- Job: carries a small servo's torque to the crank wheel of a walking toy robot.
- Shaft: a cross axle 4.75 mm across with 1.88 mm arms, 7.9 mm long from its shoulder, which is the datum. The part is pushed on and pulled off by hand.
- Mating wheel: 20 teeth, module 1, 20° pressure angle, its axis 18 mm away. Its teeth are 0.15 mm thinner than standard at the pitch circle. Its teeth have full height from 0.9 to 4.9 mm past the shoulder and are bevelled beyond.
- Obstacle: a beam's face lies 7.0 mm past the shoulder. The beam's near edge is 8.3 mm from the shaft's axis, on the wheel's side.
- Load: 0.088 N m at stall, 83 rpm free, both directions. The shafts shift a little as the robot's weight rolls on its pins.
- Dry indoor use, no grease.
- 20,000 a year.

An 18 mm centre distance with a 20-tooth wheel leaves 16 teeth at module 1. I mould the gear in acetal, which runs dry and suits a push fit.

The teeth are 3.8 mm wide and sit 2.0 to 5.8 mm past the shoulder. That leaves 1.2 mm to the beam, which the 8.9 mm tip radius would otherwise strike. They share 2.9 mm with the wheel's full-height teeth. At stall 0.088 N m / 8 mm = 11 N; at a tooth's tip that gives about 25 MPa at its root, which acetal bears. Backlash of 0.3 mm and a short addendum of 0.9 mm keep the mesh free when the shafts shift.

The hub is 7.8 mm long, for a straight seat on the shaft. It grips only the ends of the axle's arms, 0.04 mm tight on a land 2 mm long, so a hand can still pull it off. Its walls follow the cross at 1 mm. A 2 mm web with four 2.7 mm holes avoids a thick centre that would sink. The holes run on along the hub and cut into its walls, which leaves 0.76 mm at the hub's ends, beside the corners of the cross.

The model, in CadQuery:

```python
"""Pinion. Its z runs along the shaft; the origin lies in the middle of the hub, 3.9 mm past the shaft's shoulder."""

import math
import cadquery as cq

PITCH = 8
BEAM_T = 7.8
HUB_D, HUB_ARM, HUB_GRIP, HUB_LAND = 4.8, 1.9, 4.71, 2  # a closed hub grips only the ends of its axle's arms, on a short land, with about 30 N
DRAFT = 0.6
SLOPE = math.tan(math.radians(DRAFT))
MODULE, PRESSURE_ANGLE, ADDENDUM, DEDENDUM, BACKLASH = 1, 20, 0.9, 1.25, 0.3  # the teeth stay free when the weight rolls a side on its pins
PINION_Z, PINION_W, PINION_RIM_D, PINION_WEB = 16, 3.8, 11.2, 2.0
PINION_HUB_D, PINION_HUB_ARM, PINION_EYE_D, PINION_EYE_RING, PINION_EYE_R = 6.8, 3.9, 2.7, 4.4, 4.2
SIDES = (-1, 1)


def step(point, angle, length):
    return point[0] + length * math.cos(math.radians(angle)), point[1] + length * math.sin(math.radians(angle))


def cross(d, arm, height):
    return (
        cq.Workplane("XY")
        .box(d, arm, height)
        .union(cq.Workplane("XY").box(arm, d, height))
        .intersect(cq.Workplane("XY").cylinder(height, d / 2))
    )


def hub_hole():
    """The cross hole of a closed hub, along z; its arms narrow to a land in the middle."""
    corners = (
        cq.Workplane("XY")
        .rarray(HUB_ARM + HUB_D, HUB_ARM + HUB_D, 2, 2)
        .rect(HUB_D, HUB_D)
        .extrude(PITCH, taper=DRAFT)
    )
    return (
        cq.Workplane("XZ")
        .polyline([(0, 0), (HUB_GRIP / 2, 0), (HUB_GRIP / 2, HUB_LAND / 2), (HUB_D / 2, HUB_LAND), (HUB_D / 2 + 2 * PITCH * SLOPE, PITCH), (0, PITCH)])
        .close()
        .revolve(360, (0, 0), (0, 1))
        .cut(corners)
        .mirror("XY", union=True)
    )


def toothed(teeth):
    """Outline of an involute gear, with a tooth on +x."""
    pitch_r = MODULE * teeth / 2
    base_r, root_r, tip_r = pitch_r * math.cos(math.radians(PRESSURE_ANGLE)), pitch_r - DEDENDUM, pitch_r + ADDENDUM

    def half_angle(r):
        roll = [math.acos(base_r / v) for v in (pitch_r, max(r, base_r))]
        return math.degrees((math.pi * MODULE / 2 - BACKLASH / 2) / (2 * pitch_r) + (math.tan(roll[0]) - roll[0]) - (math.tan(roll[1]) - roll[1]))

    outline = cq.Workplane("XY")
    for k in range(teeth):
        middle = 360 * k / teeth
        rise, fall = ([step((0, 0), middle + way * half_angle(r), r) for r in (root_r, base_r, pitch_r + ADDENDUM / 4, tip_r)] for way in SIDES)
        outline = outline.lineTo(*rise[0]) if k else outline.moveTo(*rise[0])
        outline = (
            outline.lineTo(*rise[1])
            .threePointArc(rise[2], rise[3])
            .lineTo(*fall[3])
            .threePointArc(fall[2], fall[1])
            .lineTo(*fall[0])
        )
    return outline.close()


def eyes(d):
    return (
        cq.Workplane("XY", origin=(0, 0, -BEAM_T))
        .polarArray(PINION_EYE_R, 45, 360, 4)
        .circle(d / 2)
        .extrude(2 * BEAM_T)
    )


recess = (
    cq.Workplane("XY", origin=(0, 0, PINION_WEB / 2))
    .circle(PINION_RIM_D / 2)
    .extrude(PINION_W)
    .cut(eyes(PINION_EYE_RING))
)

result = (
    toothed(PINION_Z)
    .extrude(PINION_W / 2, both=True)
    .cut(recess)
    .cut(recess.mirror("XY"))
    .union(cross(PINION_HUB_D, PINION_HUB_ARM, BEAM_T))
    .cut(eyes(PINION_EYE_D))
    .cut(hub_hole())
)
```
